The wheel turns the lead screw of a prosthetic ankle. It meshes with a left-hand helical pinion of 23 teeth, normal module 0.5 and 15° helix, at a centre distance of 18.9 mm. The screw's 3 mm journal has a flat 1.2 mm from its axis. Two ball bearings hold the wheel between inner rings 4.3 mm in outer diameter, whose faces are 5 mm apart, and the wheel also keeps the screw in place endways, against up to 140 N. The gear room is 5 mm deep and 27.8 mm in diameter, and filled with oil. Torque is 0.35 Nm, with peaks of 0.8 Nm, in both directions. The maker needs 20 a year.

Centre distance and pinion give the tooth count: 2 × 18.9 × cos 15° / 0.5 is 73 teeth in all, so the wheel has 50, right-hand. Its tip diameter is 26.9 mm, which leaves nearly 0.5 mm all round in the gear room.

At 0.8 Nm the teeth carry 62 N. Over a 3.6 mm face that is only about 85 MPa of bending, so 42CrMo4 runs as hobbed. Hobbing suits the helix and needs only a standard cutter. The teeth are thinned by 0.04 mm for backlash.

The hub is 4.2 mm in diameter and 4.94 mm long. It touches only the bearings' inner rings, with 0.06 mm of play in all, and holds the rim clear of the outer rings. The 3.02 mm bore has a flat that carries the torque. The small play leaves room for a bond, which passes the end load on to the hub: 140 N on about 45 mm² is 3 MPa.

The model, in build123d:

```python
"""Gear wheel."""

import math
from collections import namedtuple
from build123d import *

def polar(r, degrees, about=(0, 0)):
    return (about[0] + r * math.cos(math.radians(degrees)), about[1] + r * math.sin(math.radians(degrees)))


Turned = namedtuple("Turned", "outer inner grooves recesses", defaults=((), (), ()))
MODULE = 0.5
HELIX = 15
WHEEL_TEETH = 50
BACKLASH = 0.04
GEAR_Z, GEAR_ROOM = (0.7, 4.3), 5
AXIS = (0, 0)
SMALL_BEARING = (3, 4.3, 8, 3)
JOURNAL_D = 3
JOURNAL_FLAT = 1.2


def discs(places, d):
    with BuildSketch() as sketch:
        with Locations(*places):
            Circle(d / 2)
    return sketch.sketch


def block(at, width, height, r=0):
    with BuildSketch() as sketch:
        with Locations(at):
            RectangleRounded(width, height, r) if r else Rectangle(width, height)
    return sketch.sketch


def upright(sketch, z0, z1, mode=Mode.ADD):
    """Extrudes a plan view from z0 to z1."""
    extrude(Plane.XY.offset(z0) * sketch, abs(z1 - z0), dir=(0, 0, z1 - z0), mode=mode)


def pitch_radius(teeth):
    return MODULE * teeth / 2 / math.cos(math.radians(HELIX))


def helical_teeth(teeth, hand):
    """A rim of involute teeth; at the middle of its face one tooth points along +x."""
    pitch, pressure = pitch_radius(teeth), math.atan(math.tan(math.radians(20)) / math.cos(math.radians(HELIX)))
    base, root, tip = pitch * math.cos(pressure), pitch - 1.25 * MODULE, pitch + MODULE

    def half(r):
        roll = math.acos(min(base / r, 1))
        return math.degrees(math.pi / 2 / teeth - BACKLASH / 2 / pitch + math.tan(pressure) - pressure - math.tan(roll) + roll)

    width = GEAR_Z[1] - GEAR_Z[0]
    twist = hand * math.degrees(width * math.tan(math.radians(HELIX)) / pitch)
    with BuildSketch(Plane.XY.offset(GEAR_Z[0])) as section:
        with BuildLine():
            for k in range(teeth):
                middle = 360 * k / teeth - twist / 2
                rising, falling = ([polar(r, middle + way * half(r)) for r in (root, pitch, tip)] for way in (-1, 1))
                ThreePointArc(*rising)
                Line(rising[-1], falling[-1])
                ThreePointArc(*falling[::-1])
                Line(falling[0], polar(root, middle + 360 / teeth - half(root)))
        make_face()
    return Solid.extrude_linear_with_rotation(section.sketch.face(), (0, 0, GEAR_Z[0]), (0, 0, width), twist)


def wheel_blank():
    tip, hub = 2 * (pitch_radius(WHEEL_TEETH) + MODULE), SMALL_BEARING[1] - 0.1
    return Turned([(hub, 0.03), (hub, GEAR_Z[0]), (tip, GEAR_Z[0]), (tip, GEAR_Z[1]), (hub, GEAR_Z[1]), (hub, GEAR_ROOM - 0.03)])


def d_bore():
    return discs([AXIS], JOURNAL_D + 0.02) - block((JOURNAL_FLAT + 1.02, 0), 2, 4)


hub = wheel_blank().outer
with BuildPart() as wheel:
    add(helical_teeth(WHEEL_TEETH, 1))
    upright(discs([AXIS], hub[0][0]), hub[0][1], hub[-1][1])
    upright(d_bore(), 0, GEAR_ROOM, Mode.SUBTRACT)

result = wheel.part
```
